When the thumb pushes a pipette's plunger past the measured volume, a sleeve moves down against a blow-out spring and must land after 3 mm; this part supports the spring and is the landing. Measured up from the lower end of the frame's M14×1 thread, that thread stops at a step at 4 mm, the sleeve's skirt (Ø7.7 inside, Ø10.1 outside) rests at 4.5, and the spring (Ø7.2, 19 mm free, 1.95 N/mm) bears on the sleeve at 15.7 and must push with 9.4 N at rest. A Ø3 sliding rod, already fitted, hangs 10.6 mm below the thread, where the frame is open, Ø16 wide, until the pipette's lower part is screwed in after this one and leaves a room Ø10.8 and 5.9 mm deep; spring and sleeve together press on it with 32 N, which is the thumb's 40 N less the return spring's 8, and 20,000 are needed a year.

One height governs this part: the floor that carries both spring and skirt. The skirt rests at 4.5 mm and travels 3, so the floor lies at 1.5 mm. The spring is then 14.2 mm long and pushes with (19 − 14.2) × 1.95 = 9.4 N.

It is a cup, injection moulded in acetal, which slides well on the steel rod. The rim is 4 mm high and screws up against the frame's step, so the floor's height does not depend on how the part is tightened. The thread is lightly loaded: 32 N over about 76 mm² of thread is 0.4 MPa. The recess is Ø10.6 at the floor and clears the skirt by 0.27 mm a side.

The rod hangs through the middle, in the way of a screwdriver. A hexagon underneath, 8 mm across flats and 3 mm high, is driven by a deep socket that passes over the rod. The rod's hole is Ø3.24.

The model, in CadQuery:

```python
"""Spring seat."""

import math

import cadquery as cq

ROD_D = 3
SEAT_H = 4
SEAT_FLOOR = 1.5
SEAT_THREAD = 14
SEAT_AF = 8

r = SEAT_THREAD / 2
seat = (
    cq.Workplane("XZ")
    .polyline(
        [
            (0, 0),
            (r, 0),
            (r, SEAT_H - 0.4),
            (r - 0.4, SEAT_H),
            (5.4, SEAT_H),
            (5.3, SEAT_FLOOR),
            (0, SEAT_FLOOR),
        ]
    )
    .close()
    .revolve(360, (0, 0), (0, 1))
)
corner_r = SEAT_AF / 2 / math.cos(math.pi / 6)
corners = [
    (corner_r * math.cos(i * math.pi / 3), corner_r * math.sin(i * math.pi / 3))
    for i in range(6)
]
hexagon = cq.Workplane("XY").polyline(corners).close().extrude(-3)
seat = seat.union(hexagon).faces("<Z").workplane(origin=(0, 0, 0)).hole(ROD_D + 0.24)

result = seat
```
